The lift of a 27 g hovering toy ball comes from this one propeller, which has to run on little battery power. Datum: the shoulder of the gear it is pressed against, with the air driven downward.

The gear's spigot points down: 3.9 mm across, two flats 3.3 mm apart, full size for 6.4 mm. The shoulder is 5.1 mm across. Above it, a pinion comes to within 0.2 mm of the shoulder's plane, between 3.9 and 8.9 mm from the axis. Parts that hang round the propeller leave a free radius of 34.7 mm, and an arm passes 11 mm below the shoulder at 33 mm radius, and lower further in. On the axis, 7.35 mm below the shoulder, that arm carries a flange 5 mm across.

In hover it turns clockwise, seen from above, at 13,600 rpm through the air with 2.0 mN m; the peak is 3.0 mN m. It may hit a fingertip that enters the cage, and must survive that without injuring the child. Volume: 500,000 a year.

Low power means a large disc, so the blades reach 32.7 mm, which leaves 2 mm to the parts round it. For 27 g that disc needs ideally 0.265^1.5 / √(2 x 1.2 x 0.00336) = 1.5 W.

Three blades twist from about 23° at 7 mm radius to 13° at the tip, since the tip moves faster for the same inflow. They start below the shoulder's plane and so pass under the pinion. The chord is widest, about 12 mm, at 20 mm radius.

PP is tough and bends when it hits something. The blades are mostly 0.75 mm thick with fully round leading and trailing edges, thicker at the root; injury to a fingertip still has to be tested. Cut off square, each tip would have two sharp edges 5.5 mm long, which could hit a fingertip at 47 m/s, so the tips are rounded by 0.3 mm. The blade narrows too steeply there to take that round, so its last section runs straight on for 0.4 mm, within the same reach. A two-plate mould makes the part.

The hub is 5.7 mm across and 6.4 mm long. Its hole copies the spigot 0.03 mm smaller, so the flats drive. The press is light, and the scatter of two mouldings can use it up. Then the thrust keeps the hub against the shoulder in flight, and at rest the flange under it stops it after 1 mm, with over 5 mm of the flats still engaged.

The part in CadQuery (millimetres):

```python
"""Propeller."""

import math

import cadquery as cq

WALL = 0.75
SPIGOT_D, SPIGOT_FLATS, SPIGOT_PRESS = 3.9, 3.3, 0.03
BLADES = 3
BLADE_ROWS = [(1, (-1.3, -2.7), (1.1, -4.3), 0.1, 0.9), (7, (-4, -2), (2.6, -4.8), 0.4, 0.8),
              (13, (-5.6, -1.5), (3.6, -4.9), 0.6, WALL), (20, (-6, -1.3), (4.6, -4.3), 0.6, WALL),
              (27, (-4.6, -1), (4.4, -3.2), 0.4, WALL), (32.1, (-1.2, -0.7), (3.4, -1.8), 0.2, WALL)]
TIP_LONG, TIP_ROUND = 0.4, 0.3  # no sharp edge may meet a fingertip
SPINNER_D, SPINNER_HIGH = 5.7, 6.4


def camber_line(row):
    """Three points on the middle line of a blade's section."""
    _, first, last, camber, _ = row
    dy, dz = last[0] - first[0], last[1] - first[1]
    chord = math.hypot(dy, dz)
    middle = ((first[0] + last[0]) / 2 - dz / chord * camber, (first[1] + last[1]) / 2 + dy / chord * camber)
    return first, middle, last


def blade_section(row):
    """A blade's section: its middle line, thickened, with round ends."""
    first, middle, last = camber_line(row)
    return (
        cq.Workplane("YZ", origin=(row[0], 0, 0))
        .moveTo(*first)
        .threePointArc(middle, last)
        .offset2D(row[-1] / 2)
    )


def aerofoil(rows):
    """A cambered plate with round edges, along +x."""
    return cq.Workplane(obj=cq.Solid.makeLoft([blade_section(row).val() for row in rows]))


def blade_tip(row):
    """Carries a blade's last section straight on, to make room for the round at its end."""
    return blade_section(row).extrude(TIP_LONG).faces(">X").edges().fillet(TIP_ROUND)


def spigot(less=0):
    """The gear's spigot, as long as the spinner. Its two flats drive the propeller."""
    flats = cq.Workplane("XY").rect(2 * SPIGOT_D, SPIGOT_FLATS - less).extrude(-SPINNER_HIGH)
    return cq.Workplane("XY").circle((SPIGOT_D - less) / 2).extrude(-SPINNER_HIGH).intersect(flats)


blade = aerofoil(BLADE_ROWS).union(blade_tip(BLADE_ROWS[-1]))

propeller = (
    cq.Workplane("XZ")
    .polyline([(0, 0), (SPINNER_D / 2 - 0.1, 0), (SPINNER_D / 2, -SPINNER_HIGH), (0, -SPINNER_HIGH)])
    .close()
    .revolve(360, (0, 0, 0), (0, 1, 0))
)
for k in range(BLADES):
    propeller = propeller.union(blade.rotate((0, 0, 0), (0, 0, 1), k * 360 / BLADES))

result = propeller.cut(spigot(less=SPIGOT_PRESS))
```
